This gear passes the waist motor's torque to a hollow reducer. Heights are from the top face of the reducer's input, upward.

The input is 128 mm across, with a 76 mm bore and six M8 threads on a 112 mm circle. The gear must be centred on it. A ball bearing, 85 × 110 × 13, steadies the gear from above; its lower face is at 21 mm, and its outer ring sits in a cast boss 128 mm across that begins at the same height.

The pinion has 22 teeth of module 2.5, 20° pressure angle, from −5 to 21 mm, on an axis 135 mm away. A fixed tube of 70 mm passes through the middle. The chamber round the gear is 282 mm across.

Peak torque is 141 N m, top speed 494 rpm, in grease. Quantity: 200 a year.

A centre distance of 135 mm with 22 teeth on the pinion gives 2 × 135 / 2.5 − 22 = 86 teeth, and an outside diameter of 220 mm.

At 141 N m the tooth force is 141 / 0.1075 = 1.3 kN, modest for a face 22 mm wide. The teeth run at 5.6 m/s, though, and must last as long as the robot, so I hob them in 16MnCr5, case-harden and grind them.

A recess 128.04 mm across and 3 mm deep centres the gear on the reducer's input. Six M8 screws sit in counterbores 9 mm deep, so no head stands above the teeth's face, which runs 2 mm under the cast boss. Above the teeth, a 91 mm shoulder carries the bearing, whose seat is ground to 85.01 mm for a light press fit. The 76 mm bore clears the fixed tube by 3 mm all round.

The part in build123d (millimetres):

```python
"""Centre gear, bearing seat upward. z = 0 is its lower face, 3 mm below the top face of the reducer's input."""

import functools
import math
from typing import NamedTuple
from build123d import *

PLAY, GRIP = 0.04, 0.01  # a pilot is under its bore by PLAY, a bearing journal over by GRIP
EDGE = 0.5  # lead-in chamfer
DRILL_POINT = 140
CLEARANCE = {3: 3.4, 4: 4.5, 5: 5.5, 6: 6.6, 8: 9, 10: 11, 12: 13.5, 16: 17.5}
COUNTERBORE = {5: 10, 6: 11, 8: 15, 10: 18, 12: 20, 16: 26}
UP = (0, 0, 1)


class Holes(NamedTuple):
    """Like holes in one face. way points out of the metal; spots are their mouths."""

    kind: str  # tapped, drilled, reamed, bored, grooved, or faced: the stock over a disc is taken off
    way: tuple
    spots: list
    d: float
    depth: float
    through: bool = False
    head: float = 0  # counterbore or countersink; the width of a groove
    sunk: float = 0  # depth of the counterbore; 0 with a head is a countersink
    pitch: float = 0
    lead: tuple = (EDGE, EDGE)  # width and length of a bore's lead-in
    point: float = DRILL_POINT
    spare: float = 2  # how far the drill goes beyond a reamer


class Turned(NamedTuple):
    """A turned section along Z from start: steps of (diameter, where it ends); grooves of (root diameter, from, to)."""

    outside: list
    inside: list = []
    start: float = 0
    grooves: list = []
    lead: tuple = ()  # one longer lead-in: (whether it is inside, where, its width and length)


def polar(r, angle, at=(0, 0)):
    return at[0] + r * math.cos(math.radians(angle)), at[1] + r * math.sin(math.radians(angle))


def ring(pcd, count, start=0, at=(0, 0)):
    return [polar(pcd / 2, start + k * 360 / count, at) for k in range(count)]


def corners(x, y, at=(0, 0)):
    return [(at[0] + i * x, at[1] + j * y) for i, j in ((1, 1), (-1, 1), (-1, -1), (1, -1))]


def on_z(points, z):
    return [(x, y, z) for x, y in points]


def clear(way, spots, m, depth, sunk=0):
    return Holes("drilled", way, spots, CLEARANCE[m], depth, True, COUNTERBORE[m] if sunk else 0, sunk)


MODULE = 2.5
GEAR_TEETH = 86
BACKLASH = 0.15
GEAR_WIDTH = 22
GEAR_BEARING = (85, 110, 13)
SUN_D = 128
SUN_BORE = 76
GEAR_SCREWS = ring(112, 6)
GEAR = Turned([(MODULE * (GEAR_TEETH + 2), GEAR_WIDTH), (91, 24), (GEAR_BEARING[0] + GRIP, 24 + GEAR_BEARING[2])], [(SUN_D + PLAY, 3), (SUN_BORE, 24 + GEAR_BEARING[2])])
GEAR_HOLES = clear(UP, on_z(GEAR_SCREWS, GEAR_WIDTH), 8, GEAR_WIDTH - 3, 9)


def outline(points):
    """A closed outline through (x, y) or (x, y, corner radius)."""
    anticlockwise = sum(a[0] * b[1] - a[1] * b[0] for a, b in zip(points, [*points[1:], points[0]])) > 0
    with BuildSketch() as sketch:
        Polygon(*[p[:2] for p in points][:: 1 if anticlockwise else -1], align=None)
        for x, y, r in (p for p in points if len(p) > 2):
            fillet(sketch.vertices().sort_by_distance((x, y, 0))[0], r)
    return sketch.sketch


def slab(sketch, start, end, taper=0, mode=Mode.ADD, plane=Plane.XY):
    """Extrudes a sketch between two levels of a plane."""
    level = plane.offset(start)
    if taper > 0 and end < start:
        return mirror(extrude(level * sketch, start - end, taper=taper, mode=Mode.PRIVATE), level, mode=mode)
    return extrude(level * sketch, abs(end - start), dir=plane.z_dir * math.copysign(1, end - start), taper=taper, mode=mode)


@functools.cache
def spun(*points):
    """A solid of revolution about Z through (r, z) or (r, z, corner radius)."""
    with BuildPart() as body:
        revolve(Plane.XZ * outline(points), Axis.Z)
    return body.part


def drill_depth(holes):
    """How far the drill's full diameter goes in a blind hole."""
    return holes.depth + {"tapped": 2 * holes.pitch, "reamed": holes.spare}.get(holes.kind, 0)


def drill_size(holes):
    return {"tapped": round(holes.d - holes.pitch, 1), "reamed": holes.d - 0.2}.get(holes.kind, holes.d)


def point_length(d, point=DRILL_POINT):
    return d / 2 / math.tan(math.radians(point / 2))


def hole_section(holes):
    r, depth = holes.d / 2, holes.depth
    if holes.kind == "faced":
        return (0, depth + 2), (r, depth + 2), (r, 0), (0, 0)
    if holes.kind == "grooved":
        return tuple(corners(holes.head / 2, (depth + 1) / 2, (r, (1 - depth) / 2)))
    if holes.kind in ("bored", "reamed"):
        width, length = holes.lead if holes.kind == "bored" else (0.3, 0.3)
        mouth = [(r + width, 0), (r, -length)]
    elif holes.sunk:
        mouth = [(holes.head / 2, 0), (holes.head / 2, -holes.sunk), (r, -holes.sunk)]
    else:
        mouth = [(holes.head / 2, 0), (r, r - holes.head / 2)] if holes.head else [(r, 0)]
    if holes.through or holes.kind == "bored":
        floor = [(r, -depth - holes.through), (0, -depth - holes.through)]
    else:
        core, end = drill_size(holes) / 2, drill_depth(holes)
        floor = [(r, -depth), *([(core, -depth), (core, -end)] if core < r else []), (0, -end - point_length(2 * core, holes.point))]
    return (0, 1), (mouth[0][0], 1), *mouth, *floor


def mouths(holes, lift=0):
    """A place at each hole, lift above its mouth."""
    return [Plane(Vector(spot) + Vector(holes.way) * lift, z_dir=holes.way).location for spot in holes.spots]


def machine(*groups):
    """Cuts groups of holes, bores and faces into the piece that is being built."""
    add([at * spun(*hole_section(holes)) for holes in groups for at in mouths(holes)], mode=Mode.SUBTRACT)


def contour(steps, start, inside=False, lead=()):
    """(r, z) along one side of a turned section, with every outer corner broken."""
    points, way = [], -1 if inside else 1
    for k, (d, end) in enumerate(steps):
        for z, along, other in ((start, 1, k - 1), (end, -1, k + 1)):
            proud = d and (not 0 <= other < len(steps) or way * (d - steps[other][0]) > 2 * EDGE)
            width, length = lead[2] if lead[:2] == (inside, z) else (EDGE, EDGE)
            points += [(d / 2 - way * width, z), (d / 2, z + along * length)][::along] if proud else [(d / 2, z)]
        start = end
    return points


def turned(section):
    """Revolves a turned section, with its grooves."""
    outside = contour(section.outside, section.start, False, section.lead)
    inside = contour(section.inside or [(0, section.outside[-1][1])], section.start, True, section.lead)
    while inside[1][0] == 0 and len(inside) > 2 and inside[0][1] == section.start and inside[2][0] == 0:
        inside.pop(1)
    revolve(Plane.XZ * outline(outside + inside[::-1]), Axis.Z)
    for root, start, end in section.grooves:
        add(spun((root / 2, start), (root / 2 + 6, start), (root / 2 + 6, end), (root / 2, end)), mode=Mode.SUBTRACT)


def tooth_gaps(teeth):
    """The gaps of an involute spur gear, 20 degrees, with a tooth on +X."""
    pitch_r, pressure = MODULE * teeth / 2, math.radians(20)
    base_r, root_r, out_r = pitch_r * math.cos(pressure), pitch_r - 1.25 * MODULE, pitch_r + 1.2 * MODULE

    def flank(r, hand):
        angle = math.acos(min(base_r / r, 1))
        half = (math.pi * MODULE + BACKLASH) / 4 / pitch_r - (math.tan(pressure) - pressure) + math.tan(angle) - angle
        return polar(r, 180 / teeth + hand * math.degrees(half))

    low = max(base_r, root_r)
    with BuildSketch() as gap:
        with BuildLine():
            for hand in (-1, 1):
                ThreePointArc(flank(low, hand), flank((low + out_r) / 2, hand), flank(out_r, hand))
                if low > root_r:
                    Line(flank(root_r, hand), flank(low, hand))
            Line(flank(root_r, -1), flank(root_r, 1))
            Line(flank(out_r, -1), flank(out_r, 1))
        make_face()
    return Sketch([Rot(0, 0, k * 360 / teeth) * gap.face() for k in range(teeth)])


with BuildPart() as gear:
    turned(GEAR)
    slab(tooth_gaps(GEAR_TEETH), 0, GEAR_WIDTH, mode=Mode.SUBTRACT)
    machine(GEAR_HOLES)

result = gear.part
```
